One end of a horizontal lead screw in a robot's lift needs a support.

- Datum: the screw's axis, and the support's face toward the middle of the screw.
- Bearing: angular contact, 30 mm outside, 9 mm wide. It goes in from the datum face and pushes outward.
- Below: a steel base plate, its top 28 mm under the axis. On a line 7 mm outward of the datum face it has holes for M5 screws from below, 16.5 mm each side of the axis, and two 4 mm dowels that stand up 7 mm, 8 mm each side.
- Beside: the nut's carrier rides on two guide carriages, 15 to 25 mm below the axis. Their inner sides run 22.5 mm each side of it, and with the carrier against the datum face they reach 2.4 mm past that face.
- Load: the screw's two halves pull against each other, so little thrust remains. If a limit switch fails, the nut's carrier runs against the datum face with about 0.6 kN at axis height.
- Two 2.5 mm sensor leads must pass through lengthwise, 21.5 mm below the axis, in an 8 mm bush.
- Dry indoor use; 150 a year.

The bearing's seat must lie true to the dowels, so the block is milled from 6061-T6. It is 14 mm thick, 44 mm wide and 47 mm high. The width leaves 0.5 mm to each carriage.

- **Seat:** 29.98 mm bore, 9 mm deep, for a light press fit, with a 0.4 mm lead-in. Behind it a 25 mm bore leaves a shoulder 5 mm thick that takes the outward thrust.
- **Dowels:** one round hole fixes the position. The other is a slot, 1 mm longer across the screw, so it only sets the angle and the hole spacing need not match exactly. Both are 8 mm deep for the 7 mm pins.
- **Screws:** two M5 threads, 13 mm deep. The stop load of 0.6 kN at 28 mm tips the block with 17 N m. Over the 7 mm from screw line to edge that is 2.4 kN, or 1.2 kN a screw.
- **Leads:** an 8 mm hole passes between the dowels, 2.5 mm below the bearing's seat.

CAD program (build123d, mm):

```python
"""Bearing block."""

from build123d import *

PITCH = {3: 0.5, 4: 0.7, 5: 0.8, 6: 1, 8: 1.25, 20: 1.5}  # M20 is the fine thread of cable glands
LEAD_IN = 0.4  # chamfer at the mouth of a seat
FLOOR_Z, FLOOR_T = 58, 4
FLOOR_TOP = FLOOR_Z + FLOOR_T
LIFT_BASE_T = 5
RAIL_Z = FLOOR_TOP + LIFT_BASE_T
CARRIAGE_H = 13
BAR_W = 30
SCREW_Z = RAIL_Z + CARRIAGE_H + BAR_W / 2
PEDESTAL_T = 14
PEDESTAL_W = 44
PEDESTAL_SCREW_Y = 16.5
PEDESTAL_DOWEL_Y = 8
DOWEL_SEAT, DOWEL_SLOT = 8, 1
BEARING_D, BEARING_SEAT, BEARING_W, BEARING_SHOULDER = 30, 29.98, 9, 25  # 7200 B in an N7 seat
LEAD_HOLE, LEAD_Z = 8, RAIL_Z + 6.5  # way for the limit switches' leads
CUT = Mode.SUBTRACT


def block(x0, x1, y0, y1, z0, z1, mode=Mode.ADD):
    with Locations(((x0 + x1) / 2, (y0 + y1) / 2, (z0 + z1) / 2)):
        Box(abs(x1 - x0), abs(y1 - y0), abs(z1 - z0), mode=mode)


def across(axis, at):
    """The plane square to an axis. Sketches on it are drawn in (y, z), (x, z) or (x, y)."""
    return {"x": Plane.YZ.offset(at), "y": Plane.XZ.offset(-at), "z": Plane.XY.offset(at)}[axis]


def prism(sketch, axis, start, end, mode=Mode.ADD):
    extrude(across(axis, start) * sketch, end - start, dir=[float(axis == a) for a in "xyz"], mode=mode)


def boss(d, axis, start, end, points=((0, 0),), mode=Mode.ADD):
    with BuildSketch() as circles:
        with Locations(*points):
            Circle(d / 2)
    prism(circles.sketch, axis, start, end, mode)


def holes(d, axis, start, end, points=((0, 0),)):
    boss(d, axis, start, end, points, CUT)


def blind_thread(size, axis, face, way, depth, points=((0, 0),)):
    """A tapped hole, drilled three pitches deeper than its thread."""
    holes(size, axis, face, face + way * depth, points)
    holes(round(size - PITCH[size] + 0.01, 1), axis, face, face + way * (depth + 3 * PITCH[size]), points)


def pedestal(top):
    """About the lead screw, with the bearing's seat open to x = 0."""
    foot, middle = RAIL_Z - SCREW_Z, PEDESTAL_T / 2
    with BuildPart() as part:
        block(0, PEDESTAL_T, -PEDESTAL_W / 2, PEDESTAL_W / 2, foot, top)
        holes(BEARING_SEAT, "x", 0, BEARING_W)
        chamfer(part.edges().filter_by(GeomType.CIRCLE).group_by(Axis.X)[0], LEAD_IN)
        holes(BEARING_SHOULDER, "x", 0, PEDESTAL_T)
        holes(4, "z", foot, foot + DOWEL_SEAT, [(middle, -PEDESTAL_DOWEL_Y)])
        with BuildSketch(across("z", foot)):  # the second dowel only clocks the block
            with Locations((middle, PEDESTAL_DOWEL_Y)):
                SlotCenterToCenter(DOWEL_SLOT, 4, rotation=90)
        extrude(amount=DOWEL_SEAT, mode=CUT)
        blind_thread(5, "z", foot, 1, 13, [(middle, s * PEDESTAL_SCREW_Y) for s in (-1, 1)])
    return part.part


with BuildPart() as part:
    add(pedestal(BEARING_D / 2 + 4))
    holes(LEAD_HOLE, "x", 0, PEDESTAL_T, [(0, LEAD_Z - SCREW_Z)])

result = part.part
```
